We need 400,000 moving contact arms a year for a 125 A circuit breaker that breaks 6 kA. With the contacts closed and the arm's 2.5 mm pin as datum, a silver tip of 6 x 3 mm sits under the arm with its back 20 mm behind and 4.8 below and meets the fixed contact 19.5 mm behind; a spring of 6 mm outside and 4.2 mm inside diameter pushes up with 41 N at 6.3 mm in front and 4 below, on a line parallel to the arm's upright, but leaning 14° to the rear of it when open; and a trip hammer strikes the underside 7.3 mm behind. A copper braid 5.3 mm thick joins one side near the pin, the pin's shoulder leaves 3.3 mm for the arm, and when the pole is open the carrier's 7 mm hub, then 10.5 mm in front and 2.3 above in the arm's own frame, must stop it.

Current sets the section and the spring sets the outline. I blank the arm from 3 mm copper strip, which leaves 0.3 mm of play on the pin. Its narrowest place, between pin and tip, is about 5.3 mm high: 16 mm², or 7.8 A/mm² at 125 A.

The spring gives 41 x 6.3 / 19.5 = 13 N at the tips. That bends the narrow section, 8 mm from the tip's middle, by only 13 x 8 / 14 = 7 MPa, so soft copper will do.

- **Spring seat:** a flat tilted 14°, square to the spring when the pole is open, with a stub 2 mm long. The stub's root is 2.4 x 3 mm, 3.8 across corners, so it centres the 4.2 mm bore.
- **Front nose:** its upper edge meets the carrier's hub and ends the arm's rock.
- **Lug:** it rises 7.6 mm above the pin, which gives the braid a flat side clear of the 2.62 mm hole.

All of this lies in one flat outline, so one blanking die makes it. The arm is then silver plated.

The part in CadQuery (millimetres):

```python
"""Contact arm. The main spring pushes between the arm's pin and the carrier's pivot, so it both presses the tips and opens them."""

import math
import cadquery as cq

PIN_D = 2.5
PIVOT = cq.Vector(50.5, 56)
ARM_PIN = cq.Vector(-10, -4)
ARM_T = 3
TRUNNION_D = 7
OPEN, OVERTRAVEL = -17.5, 9.5  # the carrier on its stop, where the tips stand 5.6 apart; the arm's rock, of which play and give in the toggle take two thirds
SPRING_SEAT = cq.Vector(6.3, -4)
SPRING_LEAN = 6
CONTACT = cq.Vector(21, 46)
FIXED_TIP = (5, 5)
MOVING_TIP = (6, ARM_T)
TIP_T = 1.2


def turned(point, angle):
    x, y = point
    a = math.radians(angle)
    return cq.Vector(x * math.cos(a) - y * math.sin(a), x * math.sin(a) + y * math.cos(a))


def outline(corners):
    """A polygon; a third number rounds that corner."""
    points = [corner[:2] for corner in corners]
    sketch = cq.Sketch().polygon([*points, points[0]])
    for x, y, *radius in corners:
        if radius:
            sketch = sketch.vertices(cq.selectors.NearestToPointSelector((x, y, 0))).fillet(radius[0]).reset()
    return sketch


ARM_HOLE = PIN_D + 0.12
ARM_TIP = CONTACT + cq.Vector((FIXED_TIP[0] - MOVING_TIP[0]) / 2, TIP_T) - PIVOT - ARM_PIN
ARM_STOP = turned((-ARM_PIN.x, -ARM_PIN.y), -OVERTRAVEL).y - TRUNNION_D / 2
ARM_BELLY = [(-10, -2.2), (-1, -4.6)]
ARM_SEAT = [SPRING_SEAT + turned(p, SPRING_LEAN - OPEN - OVERTRAVEL) for p in [(-3.2, 0), (-1.2, 0), (-1, -2), (1, -2), (1.2, 0), (3.4, 0)]]
ARM = [(ARM_TIP.x - 5, ARM_TIP.y + 0.4, 0.8), (ARM_TIP.x - 3.3, ARM_TIP.y), (ARM_TIP.x + 3.5, ARM_TIP.y), *[(x, y, 5) for x, y in ARM_BELLY], *[(p.x, p.y, 0.3) for p in ARM_SEAT],
       (11.3, -2.9, 0.8), (11.3, ARM_STOP, 0.5), (7, ARM_STOP, 1.5), (4, 7.6, 2), (-2.5, 7.6, 2), (-7, 4.2, 8), (ARM_TIP.x - 5, ARM_TIP.y + 3.4, 1.5)]

arm = (
    cq.Workplane("XY")
    .placeSketch(outline(ARM).circle(ARM_HOLE / 2, mode="s"))
    .extrude(ARM_T)
)

result = arm
```
